A tracked robot tilts its front track wheels with an electric actuator, and this part carries the actuator and guides the 35 mm round ram that it pushes out through the hull's front wall. Measured forward from the actuator's mounting face, the 8 mm aluminium wall lies from 67 to 75 mm and can take a hole of up to 60 mm, the ram's cross pin travels between 158 and 181 mm, and the part may reach 105 mm; the actuator has a 40 mm spigot, 1.5 mm long, and four M6 screws on a 66 mm circle. It pushes with 5 kN, sloping links add up to 3.5 kN across the ram at the pin, mud and hose water reach the front end, and 12 are needed a year.

The side load decides this part, because the actuator's rod should only push and pull. I guide the ram in two bronze bushes, 20 mm long, centred 35 and 80 mm from the actuator's face. Even if the whole 3.5 kN came with the pin right out, the front bush would carry 3.5 × (181 − 35) / 45 = 11.4 kN, or 16 MPa on 35 × 20 mm.

The body is turned from 6061, which welds into the aluminium wall. The front bush seat starts at 70 mm, right under that weld, whose heat would pull a finished seat out of round and out of line with the rear one. So the seats of both bushes and of the wiper are turned 1 mm under size, and bored to size in line with each other after welding. It is 52 mm across, which leaves 6.5 mm around the 39 mm bush seats. A 78 mm flange, 10 mm thick, takes the four M6 threads through its full depth, and a 40 mm bore centres the actuator's spigot. The last 7 mm of the mouth open to 45 mm for a wiper, so that mud stops before it reaches the front bush. The sleeve ends at 97 mm.

The model, in CadQuery:

```python
"""Nose sleeve. z runs forward along the ram; the actuator's mounting face is at z = 180, so take 180 off for the distances from it."""

import cadquery as cq

LEAD_IN = 0.5
RAM_D = 35
SLEEVE_X = (180, 277)
RAM_BUSH_X = (205, 250)
RAM_BUSH_LONG = 20
WIPER_D, WIPER_W = 45, 7  # in the sleeve's mouth: it keeps mud and water out of the ram's bushes and the actuator

rear, front = SLEEVE_X
flange_r, flange_end = 78 / 2, rear + 10
body_r = 52 / 2
rear_bore_r = 40 / 2
bush_r = (RAM_D + 4) / 2
clear_r = (RAM_D + 2) / 2
wiper_r, wiper_seat = WIPER_D / 2, front - WIPER_W

# Half section as (radius, z), with the lead-in chamfers drawn in
profile = [
    (flange_r - LEAD_IN, rear),
    (flange_r, rear + LEAD_IN),
    (flange_r, flange_end - LEAD_IN),
    (flange_r - LEAD_IN, flange_end),
    (body_r, flange_end),
    (body_r, front - LEAD_IN),
    (body_r - LEAD_IN, front),
    (wiper_r + LEAD_IN, front),
    (wiper_r, front - LEAD_IN),
    (wiper_r, wiper_seat),
    (bush_r + LEAD_IN, wiper_seat),
    (bush_r, wiper_seat - LEAD_IN),
    (bush_r, RAM_BUSH_X[1]),
    (clear_r, RAM_BUSH_X[1]),
    (clear_r, RAM_BUSH_X[0] + RAM_BUSH_LONG),
    (bush_r, RAM_BUSH_X[0] + RAM_BUSH_LONG),
    (bush_r, RAM_BUSH_X[0]),
    (rear_bore_r, RAM_BUSH_X[0]),
    (rear_bore_r, rear + LEAD_IN),
    (rear_bore_r + LEAD_IN, rear),
]
sleeve = cq.Workplane("XZ").polyline(profile).close().revolve(360, (0, 0, 0), (0, 1, 0))

# Actuator screws, through the flange
actuator_screws = (
    cq.Workplane("XY", origin=(0, 0, rear))
    .polarArray(66 / 2, 45, 360, 4)
    .circle(6 / 2)
    .extrude(10)
)

result = sleeve.cut(actuator_screws)
```
